Design the motor pinion of a toy steering servo, the first step of its reduction. The motor's knurled shaft is 1 mm across and ends 3.0 mm above the motor's front face, which is the datum.

The pinion drives a nylon wheel of 35 teeth, module 0.3, 20° pressure angle and profile shift -0.01, at a ratio of 5 to 1. The wheel's axis is 6.45 mm away, and its teeth lie from 1.35 to 2.25 mm above the datum. The shaft comes up through a 3.97 mm hole in a deck whose top is at 1.1. The motor's fixed boss fills that hole up to 0.7. The pinion is already on the shaft when the motor is fitted, so it must pass that hole. Another wheel sweeps overhead from 3.95.

The motor runs at 14,000 rpm free, reverses constantly and stalls at 1.7 N mm. The pinion may never slip on the shaft. 200,000 are needed a year.

Five to one on 35 teeth means 7 teeth. So few would have thin roots, so the profile is shifted by 0.55, which also fills the 6.45 mm centre distance. The tip is 2.9 mm across and passes the 3.97 mm hole.

The tooth load is small, 1.7 N mm / 1.05 mm = 1.6 N. The grip on the shaft is the harder demand. A 0.95 mm bore is pressed over the knurl and leaves only 0.33 mm under the tooth roots. The fit is 0.05 mm, or 5% of the bore, far past the 0.3% or so at which brass yields. So the knurl's crests bite in and the ring stretches for good, but C360 stretches by well over 10% before it breaks. It keeps its grip, where a plastic ring this thin would creep and slip. It also runs well against nylon.

The pinion is 2 mm long, flush with the shaft's end. That covers the wheel with room at both sides and gives the press fit its length. The lower end, at 1.0, clears the motor's boss by 0.3 mm. C360 bar is drilled, turned and parted in one set-up, then hobbed on the bore so that the teeth run true to it, and tumbled to remove burrs.

The part in OpenSCAD (millimetres):

```openscad
// Pinion. Its lower end lies on z = 0, which is 1.0 mm above the motor's front face.

$fn = 96;

FIT = 0.05;
MODULE = 0.3;
TEETH = 7;
SHIFT = 0.55;
PRESSURE_ANGLE = 20;
BACKLASH = 0.08;  // in modules, for each gear
PINION_TOOTH = [0.8, 1.35];  // addendum, dedendum
PINION_L = 2;
PINION_BORE = 0.95;

ARC_STEPS = 16;
eps = 0.01;

function polar(r, angle) = r * [cos(angle), sin(angle)];
function degrees(radians) = radians * 180 / PI;

// Centre of the circle through three points
function centre(a, b, c) =
    let (u = b - a, v = c - a, d = 2 * (u[0] * v[1] - u[1] * v[0]))
    a + [v[1] * (u * u) - u[1] * (v * v), u[0] * (v * v) - v[0] * (u * u)] / d;

// Arc from a through b to c, less than half a turn, without its last point
function arc(a, b, c) =
    let (
        o = centre(a, b, c),
        from = atan2(a[1] - o[1], a[0] - o[0]),
        to = atan2(c[1] - o[1], c[0] - o[0]),
        sweep = (to - from + 540) % 360 - 180
    )
    [for (i = [0 : ARC_STEPS - 1]) o + polar(norm(a - o), from + sweep * i / ARC_STEPS)];


// A round hole up from z = 0 to l, with a lead-in of size mouth at z = 0.
module bore(d, l, mouth) {
    rotate_extrude()
        polygon([
            [0, -eps], [d / 2 + mouth + eps, -eps], [d / 2, mouth],
            [d / 2, l + eps], [0, l + eps]
        ]);
}


// Involute teeth with round roots. Phase 0 puts a tooth on +x, 0.5 a gap.
module gear_outline(m, teeth, shift, addendum, dedendum, phase) {
    alpha = PRESSURE_ANGLE;
    pitch_r = m * teeth / 2;
    base_r = pitch_r * cos(alpha);
    tip_r = pitch_r + m * (shift + addendum);
    root_r = pitch_r + m * (shift - dedendum);
    foot_r = root_r + 0.25 * m;
    start_r = max(base_r, foot_r);
    middle_r = (start_r + tip_r) / 2;
    step = 360 / teeth;

    function half_angle(r) =
        let (roll = acos(min(base_r / r, 1)))
        (90 + degrees(2 * shift * tan(alpha) - BACKLASH)) / teeth
            + degrees(tan(alpha)) - alpha - degrees(tan(roll)) + roll;

    function flank(r, middle, side) = polar(r, middle + side * half_angle(r));

    polygon([
        for (k = [0 : teeth - 1])
            let (middle = (k + phase) * step)
            each concat(
                arc(flank(start_r, middle, -1), flank(middle_r, middle, -1), flank(tip_r, middle, -1)),
                arc(flank(tip_r, middle, -1), polar(tip_r, middle), flank(tip_r, middle, 1)),
                arc(flank(tip_r, middle, 1), flank(middle_r, middle, 1), flank(start_r, middle, 1)),
                [flank(start_r, middle, 1)],
                arc(flank(foot_r, middle, 1), polar(root_r, middle + step / 2), flank(foot_r, middle + step, -1)),
                [flank(foot_r, middle + step, -1)]
            )
    ]);
}


difference() {
    linear_extrude(height = PINION_L)
        gear_outline(MODULE, TEETH, SHIFT, PINION_TOOTH[0], PINION_TOOTH[1], TEETH % 2 / 2);
    bore(PINION_BORE, PINION_L, 2 * FIT);
}
```
